- Sits on a reducer's input shaft between two bearings, keeps the first on its cam and sets the distance to the second. Heights are from the cam's end face.
- The shaft has an undercut of 44.5 mm up to 1 mm, and is 45.012 mm from there on.
- First bearing, ending at 0 mm: its inner ring is oval, about 60 mm in bore and 64 mm outside, 0.4 mm more or less on the radius, with 0.6 mm corner radii at the bore. It turns with the shaft.
- Second bearing, beginning at 1.6 mm: its inner ring turns with the shaft and is 49.2 mm across. Its outer ring stands nearly still and begins at 53.8 mm.
- A cover's boss, 58 to 65 mm in diameter, also nearly still, begins at 1.8 mm.
- Thrust reaches 209 N, either way, at peak torque. The shaft turns at up to 4,800 rpm, in grease.
- 3,000 a year.

One side must reach out to the cam's bearing, while the other may touch only the small inner ring. That makes a stepped ring. A 63 mm rim, 1 mm thick, reaches at least 1.1 mm past the oval ring's bore, which is 0.5 mm past its rounded corner. A 49 mm hub carries on to 1.6 mm and meets the second bearing inside its 49.2 mm land. The step leaves 0.6 mm between the rim and the outer ring that doesn't turn with it, and 0.8 mm to the cover's boss.

The bore is 45.1 mm, so it slides over the shaft; the bearing pressed on behind it keeps it in place.

C45 is ample for 209 N that comes and goes, with no sliding. Even at the rim's edge, 7 mm out from the hub, that bends the 1 mm rim to only about 60 MPa, and C45 endures over 200 MPa. The collar is turned from tube and parted off. Its back is then ground, because parting leaves a face too rough to set a bearing's position.

The part in CadQuery (millimetres):

```python
"""Collar. Keeps the flexible bearing on the cam, and spaces the small bearing."""

import cadquery as cq

ROOT = 0.5
COLLAR_D, COLLAR_BORE, COLLAR_RIM, COLLAR_H, ABUTMENT_D = 63, 45.1, 1, 1.6, 49

collar = (
    cq.Workplane("XZ")
    .moveTo(COLLAR_BORE / 2, 0)
    .lineTo(COLLAR_D / 2, 0)
    .lineTo(COLLAR_D / 2, COLLAR_RIM)
    .lineTo(ABUTMENT_D / 2 + ROOT, COLLAR_RIM)
    .tangentArcPoint((ABUTMENT_D / 2, COLLAR_RIM + ROOT), relative=False)
    .lineTo(ABUTMENT_D / 2, COLLAR_H)
    .lineTo(COLLAR_BORE / 2, COLLAR_H)
    .close()
    .revolve(360, (0, 0, 0), (0, 1, 0))
)

result = collar
```
